This is the sliding block of an evaporator's motor lift. It carries a column with all the glassware, and 300 are needed a year.

Positions are from the lift screw's axis, heights from the seat of the nut's flange on the block's underside.

- Guide rods: 16 mm, 32 mm ahead and 32 mm behind. Two ball bushes on each, 28 mm outside, 37 long, rated 774 N.
- Nut: 17.7 mm body reaching up 20 mm, flange below with 4.5 mm holes 13 mm left and right.
- Column: inner wall face 24 mm to the right, holes 47 mm ahead and behind at heights 10 and 75. Its rear wall is 54 mm behind, its front at least 60 mm ahead. A tube passes 44 mm to the left.
- Stops: two flat faces 205 mm apart; the stroke is 120 mm. An 8 mm bolt head stands 10 mm out from each, 29.5 left and 40 behind, to trip a 20 x 6.4 mm microswitch. The switch has two M2 screws 9.5 mm apart, and its free plunger reaches 8.9 mm from their line.

Worst load: 100 N down, 303 mm ahead and 87 mm left of the rods.

The height follows from the stops: 205 - 120 = 85 mm. With a bush at each end of each bore, their centres are 85 - 37 = 48 mm apart. The push on the handle then gives 100 x 303 / 48 / 2 = 316 N and 100 x 87 / 48 / 2 = 91 N, together 329 N per bush against 774.

It is milled from 6061-T6, 48 x 104 x 85 mm. The two bores run straight through, so upper and lower bush line up by themselves. They are 28.04 mm, which leaves room for retaining compound and spares the bushes a press fit that would squeeze them.

The middle bore is 18 mm, so the nut can shift 0.15 mm and settle on the screw before it is tightened.

The right face lies flat on the column wall and has four M4 threads. The left face, also 24 mm from the axis, puts the switch plungers in front of the bolt heads. The switches sit 18 mm in from each end, where the bolts reach them just before the block meets its stops.

The model, in CadQuery:

```python
"""Carriage. The lift screw's axis is at x 102, y 98, the underside at z 245; +x is right, +y is behind."""

import cadquery as cq

COLUMN_W = 130
COLUMN_WALL = 4
LIFT_DOWN = 45
POST_TOP = 200
GUIDE_X = 102
ROD_YS = (66, 130)
LEAD_Y = 98
CARRIAGE_X = (78, COLUMN_W - COLUMN_WALL)
CARRIAGE_Y = (46, 150)
CARRIAGE_H = 85
BUSH_D = 28
BUSH_SEAT = BUSH_D + 0.04  # room for retaining compound
CARRIAGE_Z = POST_TOP + LIFT_DOWN
CARRIAGE_SCREWS = [(y, CARRIAGE_Z + z) for y in (51, 145) for z in (10, CARRIAGE_H - 10)]
LIFT_NUT_D, LIFT_NUT_SCREW = 18, 13
STRIKER_H = 10
LIMIT_Y = 138
LIMIT_PITCH = 9.5
LIMIT_INSET = STRIKER_H + 8


def drills(places, d, depth, tap, tap_depth):
    """Drills along -z of each place; a thread is drawn at its major diameter."""
    drill = (
        cq.Workplane("XZ")
        .polyline([
            (0, 0),
            (tap / 2, 0),
            (tap / 2, -tap_depth),
            (d / 2, -tap_depth),
            (d / 2, -depth),
            (0, -depth - 0.3 * d),
        ])
        .close()
        .revolve(360, (0, 0, 0), (0, 1, 0))
        .val()
    )
    return places.eachpoint(lambda loc: drill.moved(loc), useLocalCoordinates=True)


LIFT_NUT_SCREWS = cq.Workplane(
    cq.Plane(origin=(GUIDE_X, LEAD_Y, CARRIAGE_Z), xDir=(1, 0, 0), normal=(0, 0, -1))
).pushPoints([(s * LIFT_NUT_SCREW, 0) for s in (-1, 1)])
LIMIT_SCREWS = cq.Workplane(
    cq.Plane(origin=(CARRIAGE_X[0], LIMIT_Y, CARRIAGE_Z), xDir=(0, 0, 1), normal=(-1, 0, 0))
).pushPoints([(z, s * LIMIT_PITCH / 2) for z in (LIMIT_INSET, CARRIAGE_H - LIMIT_INSET) for s in (-1, 1)])
COLUMN_SCREWS = cq.Workplane("YZ", origin=(CARRIAGE_X[1], 0, 0)).pushPoints(CARRIAGE_SCREWS)

carriage = (
    cq.Workplane("XY", origin=(CARRIAGE_X[0], CARRIAGE_Y[0], CARRIAGE_Z))
    .box(CARRIAGE_X[1] - CARRIAGE_X[0], CARRIAGE_Y[1] - CARRIAGE_Y[0], CARRIAGE_H, centered=False)
    .copyWorkplane(cq.Workplane("XY", origin=(0, 0, CARRIAGE_Z)))
    .pushPoints([(GUIDE_X, y) for y in ROD_YS])
    .circle(BUSH_SEAT / 2)
    .cutThruAll()
    .copyWorkplane(cq.Workplane("XY", origin=(0, 0, CARRIAGE_Z)))
    .pushPoints([(GUIDE_X, LEAD_Y)])
    .circle(LIFT_NUT_D / 2)
    .cutThruAll()
    .cut(drills(LIFT_NUT_SCREWS, 3.3, 13, 4, 10))
    .cut(drills(COLUMN_SCREWS, 3.3, 16, 4, 13.5))
    .cut(drills(LIMIT_SCREWS, 1.6, 8.5, 2, 7))
)

result = carriage
```
